Some pilots add a stripped 30 g action camera on top of their quadcopter. It needs a bracket that stays on the aircraft.
- Camera side: two fingers, 3 mm thick and 3.2 mm apart, with an M3 bolt across; tightened with one tool.
- Aircraft side, mm from its centre at floor level, nose to -y: a flat top at z 51, from y -43.4 to -31.4 and about 22 wide, with M2 threads at (±8.5, -36).
- The battery pack's front face is at y -30, and the pack lifts straight out. A level camera 22 thick must not be in its way.
- A hood in front slopes from y -49.5 at z 53.7 to y -57 at z 57.4.
- Shock: 9 N at the pivot, forward or sideways.
- 10,000 a year.

If the pivot stood over the screws, a 22 mm camera would hang over the pack. So the fingers lean forward to a pivot at y -51, z 64. That is 21 mm ahead of the pack, and half a camera leaves 10 mm free. The fingers also stay clear of the hood.

The part is a PA6 moulding: a foot 1.8 mm thick with two fingers that end in a 4.5 mm radius round the pivot. Measured square to their lean, they are 7.8 mm deep at the root. Forward, 9 N × 10 mm over 61 mm³ is about 1.5 MPa. Sideways the fingers are only 3 mm thick, and 9 N × 15 mm over 23 mm³ is about 6 MPa.

A hexagonal pocket, 1.5 mm deep in the left finger, holds a thin M3 nut, so one key tightens the joint. Pocket and bolt hole share one slide.

The part in OpenSCAD (millimetres):

```openscad
// Accessory mount.

$fn = 96;

BULKHEAD_SCREW = [8.5, -36];
DRAFT = 0.6;
M2_CLEAR = 2.2;
MOUNT_Z = 51;
MOUNT_BASE = [[5, -43.4], [10.9, -38.7], [10.9, -32], [5, -32]];
MOUNT_T = 1.8;
FINGER_T = 3;
FINGER_GAP = 3.2;
FINGER_R = 4.5;
FINGER_HOLE = 3.2;
FINGER_Y = -51;
FINGER_Z = 64;
FINGER_OUT = FINGER_GAP / 2 + FINGER_T;
FINGER_HEEL = -34.5;
NUT_AF = 5.5;
NUT_T = 1.5;

SIDES = [1, -1];
eps = 0.001;

// A right half outline and its mirror image about x = 0.
function paired(half) =
    concat(half, [for (i = [len(half) - 1 : -1 : 0]) [-half[i][0], half[i][1]]]);

function rectangle(x, y, width, length) = [
    [x - width / 2, y - length / 2],
    [x + width / 2, y - length / 2],
    [x + width / 2, y + length / 2],
    [x - width / 2, y + length / 2]
];

// A convex outline drawn from z0 to z1. Its sides lean outward by angle on the way up, and are true to size at height at.
module tapered(points, z0, z1, angle, at) {
    slope = tan(angle);
    hull() {
        translate([0, 0, z0])
            linear_extrude(eps)
                offset(delta = slope * (z0 - at)) polygon(points);
        translate([0, 0, z1 - eps])
            linear_extrude(eps)
                offset(delta = slope * (z1 - at)) polygon(points);
    }
}

module pin_along_x(y, z, radius, x0, x1) {
    translate([x0, y, z])
        rotate([90, 0, 90])
            cylinder(r = radius, h = x1 - x0);
}

// From the foot's front edge up round the pivot and down to the heel, drawn right across.
module finger_profile() {
    pivot = [FINGER_Y, FINGER_Z];
    toe = [MOUNT_BASE[0][1], MOUNT_Z];
    heel = [FINGER_HEEL + MOUNT_T, MOUNT_Z];
    rotate([90, 0, 90])
        linear_extrude(100, center = true)
            hull() {
                translate(pivot) circle(FINGER_R);
                polygon([pivot, toe, heel]);
            }
}

// The hexagon in the left finger, and on outward by depth.
module nut_pocket(depth) {
    translate([FINGER_OUT - NUT_T, FINGER_Y, FINGER_Z])
        rotate([90, 0, 90])
            cylinder(r = (NUT_AF + 0.1) / 2 / cos(30), h = NUT_T + depth, $fn = 6);
}

module accessory_mount() {
    top = MOUNT_Z + MOUNT_T;
    difference() {
        union() {
            intersection() {
                union()
                    for (side = SIDES)
                        tapered(rectangle(side * (FINGER_GAP + FINGER_T) / 2, FINGER_Y, FINGER_T, 50),
                                MOUNT_Z, 70, -DRAFT, at = FINGER_Z);
                finger_profile();
            }
            tapered(paired(MOUNT_BASE), MOUNT_Z, top, -2, at = MOUNT_Z);
        }
        for (side = SIDES)
            translate([side * BULKHEAD_SCREW[0], BULKHEAD_SCREW[1], MOUNT_Z - 1])
                cylinder(d = M2_CLEAR, h = MOUNT_T + 2);
        pin_along_x(FINGER_Y, FINGER_Z, FINGER_HOLE / 2, -10, 10);
        nut_pocket(1);
    }
}

accessory_mount();
```
